At each lane's mouth a tilting stop must block a shuttle until the transfer car is locked on. Sizes are from its pivot axis, outward along the lane and up.

- **Pivot:** 16 mm pin between cheeks 17 mm apart, 48 above the floor.
- **Cross tie:** from −78 to 22 outward and 52 to 132 up. Its outer wall has a 40 mm hole, centred 100 up. A seat plate on top ends flush at 22, from 132 to 142 up.
- **Shuttle:** its buffer bar, 155 to 175 up, pushes toward the tie with 13 kN. Parked, the bar ends at 427 outward. The belly above it is at 177.
- **Lock pin:** 20 mm, axis 104 up; its tip moves from −100, through the tie's inner wall, to −40 and must drop the stop below the bar.
- **Counterweight:** 9.4 kg steel block, from −92 to −32 outward and −30 to 20 up, to be attached.

We need 120 a year, for damp, gritty floors.

One flat shape can do all four jobs, so I cut it from 15 mm S235, which leaves 1 mm to each cheek. The counterweight is welded to its toe.

From the pivot the plate passes under the tie, rises behind it and reaches out to a nose at 352 mm, 75 short of a parked shuttle. The nose is 173 high, 4 under the belly. The push lands above the seat, so it only presses the flap home: the seat takes 13 × 164 / 137 = 15.6 kN and the pivot 2.6 kN. The arm deepens from 25 mm at the nose to 62 mm at its root, because the push acts above its middle. The arm's highest stress is about 87 MPa.

A finger passes through the tie's hole to −68. The lock pin pushes it 28 mm, which drops the nose by about 110 mm. When the pin withdraws, the weight's 5.6 N m overcomes the dropped flap's own 3.7 N m and raises it again.

The part in OpenSCAD (millimetres):

```openscad
/*
Stop flap. Its counterweight holds it against the seat on the cross tie, where a shuttle's push only seats it harder. The lock pin pushes the finger and tips the nose under the shuttle's buffer bar.

The constants give places from the transfer car's middle and the floor; the plate itself is drawn about its pivot, with x outward along the lane and y up.
*/

$fn = 96;

LANE_BOX = 60;
LANE_DEEP = 80;
LANE_TOP = 240;
TIE_Z = LANE_TOP - LANE_BOX - LANE_DEEP / 2;
MOUTH_Y = 920;
MOUTH_WIDTH = 100;
PIVOT_PIN = [16, 40];
PIVOT_PLAY = 0.5;
CATCH_T = 15;
CATCH_CREST = 221;
CATCH_FLAT = 20;

// along the lane and over the floor; the nose is 75 clear of a parked shuttle's buffer bar
FLAP_AT = [948, 48];
FLAP_NOSE = 1300;
FLAP_HEEL = 24;
FLAP_ARM = 40;
FLAP_SEAT = [60, 40, 10];
FLAP_FINGER = [880, 132, 154];
FLAP_WEIGHT = [400, 60, 50];
FLAP_WEIGHT_AT = [886, 43];

TIE_TOP = TIE_Z + LANE_DEEP / 2;
TIE_BACK = MOUTH_Y + MOUTH_WIDTH / 2;

tip = FLAP_FINGER[0];
under = FLAP_FINGER[1];
top = FLAP_FINGER[2];
toe = FLAP_WEIGHT_AT[0] + FLAP_WEIGHT[1] / 2;
sole = FLAP_AT[1] - FLAP_HEEL;
heel = FLAP_AT[0] + FLAP_HEEL;
instep = FLAP_AT[1] + FLAP_HEEL - 4;

module outline() {
    polygon([
        [toe, sole],
        [heel, sole],
        [TIE_BACK + FLAP_ARM, instep],
        [TIE_BACK + FLAP_ARM, under],
        [FLAP_NOSE, CATCH_CREST - 25],
        [FLAP_NOSE, CATCH_CREST],
        [FLAP_NOSE - CATCH_FLAT, CATCH_CREST],
        [TIE_BACK, TIE_TOP + FLAP_SEAT[2]],
        [TIE_BACK, top],
        [tip, top],
        [tip, under],
        [TIE_BACK, under + 6],
        [TIE_BACK, instep],
        [toe, instep]
    ]);
}

linear_extrude(height = CATCH_T)
    difference() {
        translate(-FLAP_AT) outline();
        circle(d = PIVOT_PIN[0] + PIVOT_PLAY);
    }
```
